This fixed part guides the sliding sleeve of a chest compression machine, 3,000 a year. Heights are from the underside of the machine's floor, which the tube passes through a 52 mm hole. Below the floor lies a ring 8 mm thick with a 49 mm bore and a 2 mm keyway; a plate at 142 to 148 mm and a register above it, to 155.5 mm, have the same bore. The sleeve is 40 mm in diameter and runs in two bushes, 40 x 44 x 20 mm. Its head, 45.4 mm wide and 11 mm high, travels 98 mm and comes down on a 41 x 2.5 mm O-ring with its underside at 46 mm. A 6 mm pin in the head, 6.5 mm above that underside, reaches 25.1 mm from the axis and must not turn under 1.4 N m. The plate has a notch for it, 8.3 mm wide and out to 26.5 mm from the axis, and the register is open there. A Hall switch, 16 mm long, sits outside at 120.5 mm and reads a magnet within. Seen from above, the switch stands over the keyway, and the pin a quarter turn clockwise from both. A rubber lip closes the space 41 mm below the floor.

The magnet must be read through the wall, so the tube is aluminium. It starts as drawn tube, is turned inside and out, then milled and hard anodised against wear from head and pin.

It is 195 mm long and 51 mm in diameter, with spigots of 48.9 mm at both ends for the three bores. The lower shoulder stands on the ring. The upper one stops 0.5 mm short of the plate, so tolerances never squeeze the tube.

The bottom 80 mm are bored to 44 mm for the bushes, placed at the two ends of that length to hold the sleeve straight. Above them a lip of 41 mm bore carries the O-ring, and the rest is bored to 45.8 mm for the sleeve's head.

A slot 6.3 mm wide takes the pin. It is open at the top, so the sleeve drops in with its pin fitted, and it ends below the pin's lowest place, so the O-ring is the stop. The torque leaves through a 2 mm key in the lower spigot, at 1.4 / 0.0245 = 57 N. A flat, 20 mm long, seats the switch.

The part in OpenSCAD (millimetres):

```openscad
// Guide tube. Its lower end is z = 0, 40 mm below the underside of the floor.

$fn = 96;

FLOOR_Z = 378;
FACE_UP = 320;
SLEEVE_OUT = 98;  // the sleeve's head lies on its stop ring
TOP_ROOM = 2.5;  // room over the magnet's holder when it is drawn right in
PULLEY_Z = 534.5;
NUT_UP = PULLEY_Z - TOP_ROOM;
PIN_D = 6;
SLEEVE_PIN_DOWN = 4.5;
SLEEVE_PIN_WAY = 270;
GUIDE_KEY_WAY = 0;
SLOT_W = PIN_D + 0.3;
SLEEVE_D = 40;
SLEEVE_L = 197;
SLEEVE_HEAD = 11;
BUFFER_T = 3;
STOP_RING_CORD = 2.5;
BUSH_WALL = 2;
BUSH_SPAN = 80;
GUIDE_D = 51;
GUIDE_END_D = 49;
GUIDE_BORE = 45.8;
GUIDE_NECK = 41;
GUIDE_LOW = 338;
GUIDE_TOP = 533;
GUIDE_FLAT = 24.6;
MAGNET_DOWN = 31.5;
SENSOR_Z = NUT_UP - MAGNET_DOWN - 2;
FLAT_L = 20;
GUIDE_KEY_Z = 373.7;
DECK_Z = 520;
KEY_W = 2;
KEY_L = 8;
KEY_SUNK = 1.2;
PAD_T = 3;
FLANGE_T = 7;
LIP_T = 3;

FOOT_H = FLANGE_T + LIP_T;
SLEEVE_UP = FACE_UP + PAD_T + FOOT_H + BUFFER_T;
SLEEVE_PIN_Z = SLEEVE_L - SLEEVE_PIN_DOWN;
GUIDE_SLOT = [GUIDE_TOP - GUIDE_LOW, SLEEVE_UP + SLEEVE_PIN_Z - SLEEVE_OUT - STOP_RING_CORD - GUIDE_LOW];  // open above; the pin never reaches its end
STOP_RING_SEAT = SLEEVE_UP + SLEEVE_L - SLEEVE_HEAD - SLEEVE_OUT - STOP_RING_CORD;
GUIDE_L = GUIDE_TOP - GUIDE_LOW;

// Puts its children at that height and radius, with their z pointing outward.
module radial(z, degrees, r = 0) {
    translate([0, 0, z])
        rotate([0, 0, degrees])
            translate([r, 0, 0])
                rotate([0, 90, 0])
                    children();
}

// A slot along x, its length taken between the centres of its ends.
module slot(length, width) {
    hull()
        for (x = [-length / 2, length / 2])
            translate([x, 0])
                circle(d = width);
}

module wall_slot(ends, degrees) {
    radial((ends[0] + ends[1]) / 2, degrees)
        linear_extrude(GUIDE_D)
            slot(ends[0] - ends[1], SLOT_W);
}

module key(length) {
    linear_extrude(KEY_W)
        slot(length - KEY_W, KEY_W);
}

// The floor of a keyway in a shaft of that diameter.
module key_seat(z, degrees, d) {
    radial(z, degrees, d / 2 - KEY_SUNK)
        children();
}

module guide_body() {
    end = GUIDE_END_D / 2 - 0.04;
    r = GUIDE_D / 2;
    seat = SLEEVE_D / 2 + BUSH_WALL;
    bore = GUIDE_BORE / 2;
    low = FLOOR_Z - GUIDE_LOW;
    high = DECK_Z - 0.5 - GUIDE_LOW;
    neck = GUIDE_NECK / 2;
    stop = STOP_RING_SEAT - GUIDE_LOW;

    outside = [
        [end - 0.5, 0], [end, 0.5], [end, low], [r, low],
        [r, high], [end, high], [end, GUIDE_L - 0.5], [end - 0.5, GUIDE_L]
    ];
    inside = [
        [bore + 0.3, GUIDE_L], [bore, GUIDE_L - 0.3], [bore, stop], [neck, stop],
        [neck, BUSH_SPAN], [seat, BUSH_SPAN], [seat, 0.4], [seat + 0.4, 0]
    ];

    rotate_extrude()
        polygon(concat(outside, inside));
}

difference() {
    guide_body();

    // flat for the home sensor
    translate([GUIDE_FLAT, -GUIDE_D / 2, SENSOR_Z - GUIDE_LOW - FLAT_L / 2])
        cube([5, GUIDE_D, FLAT_L]);

    wall_slot(GUIDE_SLOT, SLEEVE_PIN_WAY);

    key_seat(GUIDE_KEY_Z - GUIDE_LOW, GUIDE_KEY_WAY, GUIDE_END_D)
        key(KEY_L);
}
```
